A belt stage at the end of a linear module needs a guard against fingers and dust. Measure from the ball screw's axis and from the face of the base's end.
- The guard goes over a motor plate 10 mm thick that lies against the base's end. The plate reaches 68.2 mm to one side of the axis, 157 mm to the other, 36 mm up and 35.5 mm down.
- The plate has M3 threads halfway through its thickness: two in the top edge, 12 mm toward the short side and 100 mm toward the long side, and one in the long side's end edge, level with the axis.
- Pulleys and shaft ends reach 31 mm from the base's end and turn at 3,000 rpm.
- A flat surface lies 38 mm below the axis, and the guard must not touch it.
- It comes off for belt changes. Dry indoor use, 300 a year.

Only 2.5 mm is free between the motor plate and the surface below. With 0.6 mm of play for bending and paint, a 2 mm sheet would touch, so I use 1.2 mm steel, which leaves 0.7 mm.

The cover is an open tray, laser-cut and folded on four sides from DC01, then powder-coated. It is 228.2 mm long, 74.5 mm high and 36 mm deep. Its floor clears the shaft ends by 3.8 mm, and its sides lap the full 10 mm of the motor plate.

The long sides lap the short ends with a 0.3 mm gap, so the corners need no welding. A small relief at each corner keeps the bends from tearing into each other. Three 3.4 mm holes meet the plate's threads, two on top and one at the end, where a key reaches them. The cut edges are broken 0.3 mm for hands and paint.

CAD program (FreeCAD, mm):

```python
"""Belt cover. A folded tray; its long sides lap its ends.

x = 0 is the face of the base's end, and the cover lies on its negative side. y runs from the ball screw's axis toward the
motor plate's long side. z runs up from the flat surface 38 mm below the axis.
"""

import FreeCAD as App
import Part
from FreeCAD import Vector

DOWN = Vector(0, 0, -1)
FRONT = Vector(0, -1, 0)
CLEARANCE = {3: 3.4, 4: 4.5, 5: 5.5, 6: 6.6}  # ISO 273, medium
BRUSHED = 0.3  # broken edge of long covers and trays

AXIS_H = 38  # ball screw and motor above the flat surface
PLATE_T = 10
MOTOR_PLATE_Y = (-68.2, 157)
MOTOR_PLATE_Z = (2.5, 74)
COVER_PLAY = 0.6  # for bending and paint
THIN = 1.2
DEPTH = 36
SCREWS = (-12, 100)
CORNER_GAP = 0.3
RELIEF = 0.6


def block(xs, ys, zs):
    return Part.makeBox(xs[1] - xs[0], ys[1] - ys[0], zs[1] - zs[0], Vector(xs[0], ys[0], zs[0]))


def rounded(xs, ys, zs, way, radius):
    """A block whose two edges along way, on its low x side, are rounded."""
    box = block(xs, ys, zs)
    edges = [e for e in box.Edges
             if abs(e.CenterOfMass.x - xs[0]) < 1e-4
             and (e.Vertexes[1].Point - e.Vertexes[0].Point).cross(way).Length < 1e-4]
    return box.makeFillet(radius, edges)


def drill(sheet, size, way, points):
    """Clearance holes through the sheet."""
    holes = [Part.makeCylinder(CLEARANCE[size] / 2, THIN, point, way) for point in points]
    return sheet.cut(holes)


y0, y1 = MOTOR_PLATE_Y[0] - COVER_PLAY - THIN, MOTOR_PLATE_Y[1] + THIN
z0, z1 = MOTOR_PLATE_Z[0] - COVER_PLAY - THIN, MOTOR_PLATE_Z[1] + THIN
bend, lap = 2 * THIN, THIN + CORNER_GAP
outside, inside = (-DEPTH, 0), (THIN - DEPTH, 0)

# Long sides and ends, each folded up from the same web
ys, zs = (y0 + bend, y1 - bend), (z0 + bend, z1 - bend)
across = rounded(outside, ys, (z0, z1), FRONT, 2 * THIN).cut(
    rounded(inside, ys, (z0 + THIN, z1 - THIN), FRONT, THIN))
along = rounded(outside, (y0, y1), zs, DOWN, 2 * THIN).cut(
    rounded(inside, (y0 + THIN, y1 - THIN), zs, DOWN, THIN))

flat = (bend + RELIEF - DEPTH, 0)
walls = [block(flat, (y0, y1), (z, z + THIN)) for z in (z0, z1 - THIN)]
walls += [block(flat, (y, y + THIN), (z0 + lap, z1 - lap)) for y in (y0, y1 - THIN)]
cover = across.multiFuse([along] + walls).removeSplitter()

# Both sides of the cut outline, all but the corner reliefs
outline = [e for e in cover.Edges if e.Length > 2 * bend and e.CenterOfMass.x > flat[0] + 1]
cover = cover.makeChamfer(BRUSHED, outline)

cover = drill(cover, 3, DOWN, [Vector(-PLATE_T / 2, y, z1) for y in SCREWS])
cover = drill(cover, 3, FRONT, [Vector(-PLATE_T / 2, y1, AXIS_H)])

result = cover
Part.show(result)
```
